Design the half hoop that forms the outer wall of a turbine's steam passages and holds the outer ends of 29 vanes. Two of them, one turned by 180 degrees, close the circle; that makes 48 a year.

The steam side is at radius 466 mm. A steel half ring with a bore radius of 474.2 mm surrounds it and takes its thrust, about 16 kN. Vanes follow at 360/58 degrees, the first at 13.8 degrees from the joint, and end at radius 470. Their section, in mm across and along the shaft, has corners (14, 5), (−53, −17), (−63, −70), (−35, −17), rounded to 0.8, 44, 4 and 70. Its origin passes 28 mm beside the axis, 65 mm from the inlet edge.

No vane may be cut at the joint, and the upper half must lift straight off. Expect wet steam at up to 150 C.

Wet steam calls for a chromium steel, and the vanes and the ring call for one that welds: stainless 430. Strip is laser-cut and rolled, then the slots are milled.

The wall is 8 mm thick. The vane ends stop 4 mm below its back, and weld fills that depth from outside, clear of the passage. Each slot is 0.2 mm larger than the vane all round. At 72 mm wide, the band leaves about 16 mm before the vanes and 7 mm after them.

A flat cut at the joint would hit a vane, because each covers more than one pitch. The band therefore ends along a curve midway between two vanes, with 0.8 mm open to the next band. One end reaches up to 60 mm past the joint. There its back is cut to radius 473.6 mm, which passes the other half's ring with 0.6 mm to spare.

Both edges of the back are bevelled, 10 mm deep and 3 mm wide, for the weld to the ring.

The part in CadQuery (millimetres):

```python
"""Outer band."""

import math

import cadquery as cq

VANES, FIRST_VANE = 58, 13.8  # the first one's angle from the joint
PITCH = 360 / VANES
LEAN, TAIL_Z = 28, 65  # the trailing edge passes beside the axis, at this height
PROFILE = [(14, 5), (-53, -17), (-63, -70), (-35, -17)]  # corners of tail, back, nose and belly
PROFILE_RADII = (0.8, 44, 4, 70)
TIP_R = 466
BAND_T = 8
BAND_W = 72
SLOT_PLAY = 0.2
WELD_DEPTH = 10
BAND_BEVEL = 3
SPLIT = [(0, 12), (0, 0), (-42, -16), (-54, -45), (-54, -70)]  # the bands part midway between two vanes
SPLIT_RADII, SPLIT_GAP, SPLIT_ANGLE = (3, 45, 20), 0.8, FIRST_VANE - PITCH / 2
END_RELIEF = 0.4  # the ends that reach past the joint are thinned, to pass the other half
RIM_R = 500


def corner_arcs(points, radii, shift):
    """Start and end of the arc at each inner corner of a polyline, moved to the right of its course by shift."""
    arcs = []
    for *corners, radius in zip(points, points[1:], points[2:], radii):
        before, corner, after = (cq.Vector(*p) for p in corners)
        into, out = (corner - before).normalized(), (after - corner).normalized()
        reach = radius * math.tan(into.getAngle(out) / 2)
        up = cq.Vector(0, 0, 1)
        start = corner - into * reach + into.cross(up) * shift
        end = corner + out * reach + out.cross(up) * shift
        arcs.append(((start.x, start.y), (end.x, end.y)))
    return arcs


def draw_arcs(sketch, arcs):
    """Draw the arcs, each with the straight line that leads to it."""
    for start, end in arcs:
        sketch = sketch.lineTo(*start).tangentArcPoint(end, relative=False)
    return sketch


def vane_section(plane, play=0):
    arcs = corner_arcs(PROFILE[-1:] + PROFILE + PROFILE[:1], PROFILE_RADII, play)
    return draw_arcs(plane.moveTo(*arcs[-1][1]), arcs).close()


def split_section(plane):
    half_gap = SPLIT_GAP / 2
    (top_x, top_y), (bottom_x, bottom_y) = SPLIT[0], SPLIT[-1]
    section = plane.moveTo(top_x - half_gap, top_y)
    section = draw_arcs(section, corner_arcs(SPLIT, SPLIT_RADII, half_gap))
    section = section.lineTo(bottom_x - half_gap, bottom_y).lineTo(bottom_x + half_gap, bottom_y)
    section = draw_arcs(section, corner_arcs(SPLIT[::-1], SPLIT_RADII[::-1], half_gap))
    return section.lineTo(top_x + half_gap, top_y).close()


def band_section(bore_r):
    """The back, which is bevelled, is the side away from the steam."""
    back_r = bore_r + BAND_T
    return (
        cq.Workplane("XZ")
        .polyline([
            (bore_r, 0),
            (back_r - BAND_BEVEL, 0),
            (back_r, WELD_DEPTH),
            (back_r, BAND_W - WELD_DEPTH),
            (back_r - BAND_BEVEL, BAND_W),
            (bore_r, BAND_W),
        ])
        .close()
    )


def half_band(bore_r):
    """Half of a hoop that is parted between two vanes at each side, with a slot for each vane."""
    across = cq.Workplane("YZ", origin=(bore_r + BAND_T, -LEAN, TAIL_Z))
    slot = vane_section(across, SLOT_PLAY).extrude(-3 * BAND_T)
    across = cq.Workplane("YZ", origin=(bore_r + BAND_T, -LEAN, TAIL_Z))
    kerf = split_section(across).extrude(-3 * BAND_T)

    hoop = band_section(bore_r).revolve(360, (0, 0, 0), (0, 1, 0))
    for angle in (SPLIT_ANGLE, SPLIT_ANGLE + 180):
        hoop = hoop.cut(kerf.rotate((0, 0, 0), (0, 0, 1), angle))

    band = cq.Workplane(obj=hoop.solids(">Y").val())
    for i in range(VANES // 2):
        band = band.cut(slot.rotate((0, 0, 0), (0, 0, 1), FIRST_VANE + i * PITCH))
    return band


relief = (
    cq.Workplane("XY")
    .box(2 * RIM_R, RIM_R, BAND_W, centered=(True, False, False))
    .translate((0, -RIM_R, 0))
    .cut(cq.Workplane("XY").circle(TIP_R + BAND_T - END_RELIEF).extrude(BAND_W))
)

result = half_band(TIP_R).cut(relief)
```
